A drive roller passes the push of a steep hardened ramp, up to 88 kN, to a press-die slide. Taking its axis and mid-plane as datum, it runs in a fork 34 mm wide, whose floor is 33 mm from the axis. A solid bronze bush, 38.04 mm outside and 33.6 mm long, is pressed into it and turns on a 28 mm spindle. The ramp is at least 50 mm wide where the full load acts. On each stroke the contact travels about 77 mm along the ramp and back, 15 times a minute, among oil and dust. Quantity: 500 a year.

Contact stress decides the size, so I use nearly all the room: 62 mm across, which leaves 2 mm to the fork's floor. The tread is 30 mm wide, 29 mm of it flat. With 88 kN that gives about 1,900 MPa, which calls for bearing steel: 100Cr6, turned, hardened and ground on bore, tread and faces.

The hub is 45 mm across and 33.6 mm wide, as long as the bush, with 0.4 mm of side play in the fork. Only the hub and the bush's flush ends can touch the cheeks; the tread stands back by 1.8 mm each side.

The bore is 38 H7, which grips the bush by about 0.03 mm, and 1 mm chamfers lead it in. A 12 mm wall remains around it.

The model, in CadQuery:

```python
"""Roller."""

import cadquery as cq

edge, small_edge = 1, 0.5
fork_w = 34
roller_d, roller_w = 62, 30
hub_d, hub_w, hub_r = 45, fork_w - 0.4, 1
bush_d = 38

roller = (
    cq.Workplane("XY")
    .cylinder(roller_w, roller_d / 2)
    .edges("%CIRCLE")
    .chamfer(small_edge)
)
hub = cq.Workplane("XY").cylinder(hub_w, hub_d / 2)
bore = cq.Workplane("XY").cylinder(hub_w + 2, bush_d / 2)

roller = roller.union(hub).cut(bore)
roller = roller.edges(cq.selectors.RadiusNthSelector(0)).chamfer(edge)

# the corners between the hub and the sides of the roller
r, z = hub_d / 2 + 0.1, roller_w / 2 + 0.1
roller = roller.edges(
    cq.selectors.BoxSelector((-r, -r, -z), (r, r, z), boundingbox=True)
).fillet(hub_r)

result = roller
```
